Design the flexible toothed cup of a strain wave gear with ratio 100. A wave bearing bends its open end oval, and the oval turns at 3,500 r/min on average. Heights count from the face that sits on the output flange.

- Ring gear: 202 internal teeth of module 0.175, from 16.5 to 23.5 mm, tips on 35.14 mm. They have a double-arc form: round heads with a pressure angle of 8° on the pitch circle, and round roots tangent to them. The bore below it is 38 mm or more.
- Wave bearing: 33.9 mm outside, from 17.0 to 23.3 mm. It lifts the mouth by one module at two lobes and must slide in without being pinched.
- Output flange: 11 mm bore, six M4 screws on a 17 mm circle, and six 2.5 mm dowels on 15.2 mm midway between them. Seat up to 25 mm across. Outside it a rim rises 0.8 mm.
- A ring with an 11 mm spigot clamps the cup from inside.
- Torque: 10 N·m rated, 36 N·m peak.
- The shop's hobs begin at module 0.3.
- 3,000 a year, for duty of two shifts a day.

Two bends per turn make nearly seven million in a day of two shifts, so every bent section has to be thin and smooth. The cup is turned from 42CrMo4. Its wall is 0.25 mm and its diaphragm 0.4 mm, with generous radii at the corners. Peak torque shears the wall by only 36 N·m / (2πr²t) = 79 MPa. The rim under the teeth is 0.41 mm, and lifting it by one module bends it by about 77 MPa.

Ratio 100 asks for 200 teeth, two fewer than the ring. They are too fine for the hobs and are pot-broached, with the thin wall supported on a plug. Behind the teeth the body slopes down to the wall, so the broach runs out freely. The teeth taper over their last 0.7 mm to enter the ring.

The bore is 33.9 mm H6, so it never pinches the bearing. The boss is 23 mm across and 2.4 mm thick, stiff enough for screws and dowels. It lifts the diaphragm clear of the flange's rim.

The part in CadQuery (millimetres):

```python
"""Flexspline 14. The thin cup, round as it is made: the wave bearing bends its rim by one module. z = 0 is the face of its boss.
Only the values named _Z or _z count from the output flange's outer face, 12.5 mm below that."""

import math
import cadquery as cq

EDGE = 0.3  # lead-in chamfer
FINE_EDGE = 0.15
CLEARANCE = {2: 2.4, 3: 3.4, 4: 4.5, 5: 5.5}  # ISO 273 medium
# Teeth, down to EXTRA_TEETH: lengths in modules, angles in degrees; all lengths after that in millimetres
PRESSURE_ANGLE = 8  # on the pitch circle
WAIST_ANGLE = 3  # of the flank, where head and root meet
TOOTH_HEAD_R = math.pi / 4 / math.cos(math.radians(PRESSURE_ANGLE))  # half a pitch thick: the flanks meet about 0.001 mm tight
ADDENDUM = 0.6
TOOTH_LEAD_L = 4  # the cup's teeth taper to its mouth: their lead-in, and the relief of the free edge
TOOTH_LEAD_DEPTH = 1.2
EXTRA_TEETH = 2
MOTOR_PILOT_H = 2
BOSS_Z = 12.5  # seat of the flexspline
OUTPUT_HOLES = 6  # as many cup screws and dowels, which carry the torque together
DOWEL_D = 2.5  # H7, reamed through cup and finished flange together, on a mandrel in their bores; the two are marked and stay a pair
DOWEL_PCD = 15.2
CUP_DROP = 0.1  # rim below the motor pilot
DIAPHRAGM_T = 0.4
CUP_CORNER_R = 1.2
MOUTH_LEAD = 0.4  # length of the lead-in for the wave bearing
BOSS_R = 1
TOOTH_RUN_OUT = 1.5

# Frame size 14
ratio, module = 100, 0.175
face_z = 34
output_bore, output_screw = 11, 4
cup_room_d, tooth_w, cup_wall, boss_d, boss_t, cup_pcd = 38, 7, 0.25, 23, 2.4, 17
cup_bore = 33.9

cup_teeth = EXTRA_TEETH * ratio
cup_tip_d = module * (cup_teeth + 2 * ADDENDUM)
cup_nose_d = cup_tip_d - 2 * TOOTH_LEAD_DEPTH * module
cup_l = face_z + MOTOR_PILOT_H - CUP_DROP - BOSS_Z


def spline_arcs(module, teeth):
    """Head and root arcs of a gear, in turn; the blank gives the tips. On +x lies a tooth."""
    pressure, waist = math.radians(PRESSURE_ANGLE), math.radians(WAIST_ANGLE)
    centre = -TOOTH_HEAD_R * math.sin(pressure)
    half, waist_h = TOOTH_HEAD_R * math.cos(waist), centre + TOOTH_HEAD_R * math.sin(waist)
    root_h = waist_h - (math.pi / 2 - half) * (1 - math.sin(waist)) / math.cos(waist)
    head = ((-half, waist_h), (0, centre + TOOTH_HEAD_R), (half, waist_h))
    root = ((half, waist_h), (math.pi / 2, root_h), (math.pi - half, waist_h))

    def point(k, along, height):
        r, a = module * (teeth / 2 + height), 2 * (math.pi * k + along) / teeth
        return cq.Vector(r * math.cos(a), r * math.sin(a), 0)

    return [cq.Edge.makeThreePointArc(*(point(k, *p) for p in arc)) for k in range(teeth) for arc in (head, root)]


bore_r, boss_r, inner_r = output_bore / 2, boss_d / 2, cup_bore / 2
wall_r, under, teeth_from = inner_r + cup_wall, boss_t - DIAPHRAGM_T, cup_l - tooth_w
corner_r = CUP_CORNER_R + cup_wall

cup = (
    cq.Workplane("XZ")
    .moveTo(bore_r, 0)
    .lineTo(boss_r, 0)
    .lineTo(boss_r, under - BOSS_R)
    .tangentArcPoint((boss_r + BOSS_R, under), relative=False)
    .lineTo(wall_r - corner_r, under)
    .tangentArcPoint((wall_r, under + corner_r), relative=False)
    .lineTo(wall_r, teeth_from - TOOTH_RUN_OUT)
    .lineTo(cup_tip_d / 2, teeth_from)
    .lineTo(cup_tip_d / 2, cup_l - TOOTH_LEAD_L * module)
    .lineTo(cup_nose_d / 2, cup_l)
    .lineTo(inner_r + FINE_EDGE, cup_l)
    .lineTo(inner_r, cup_l - MOUTH_LEAD)
    .lineTo(inner_r, boss_t + CUP_CORNER_R)
    .tangentArcPoint((inner_r - CUP_CORNER_R, boss_t), relative=False)
    .lineTo(bore_r + EDGE, boss_t)
    .lineTo(bore_r, boss_t - EDGE)
    .close()
    .revolve(360, (0, 0, 0), (0, 1, 0))
)

cup_holes = (
    cq.Workplane("XY")
    .polarArray(cup_pcd / 2, 180 / OUTPUT_HOLES, 360, OUTPUT_HOLES)
    .circle(CLEARANCE[output_screw] / 2)
    .extrude(boss_t)
)
dowel_holes = (
    cq.Workplane("XY")
    .polarArray(DOWEL_PCD / 2, 0, 360, OUTPUT_HOLES)
    .circle(DOWEL_D / 2)
    .extrude(boss_t)
)
cup = cup.cut(cup_holes).cut(dowel_holes)
cup = cup.faces("<Z").edges(cq.selectors.RadiusNthSelector(0)).chamfer(FINE_EDGE)

# Tooth gaps, finer than any hob of the shop and so pot-broached on a plug
gaps = (
    cq.Workplane("XY")
    .add(cq.Wire.assembleEdges(spline_arcs(module, cup_teeth)))
    .toPending()
    .moveTo(0, 0)
    .circle(cup_room_d / 2)
    .extrude(tooth_w + TOOTH_RUN_OUT)
    .translate((0, 0, teeth_from - TOOTH_RUN_OUT))
)

result = cup.cut(gaps)
```
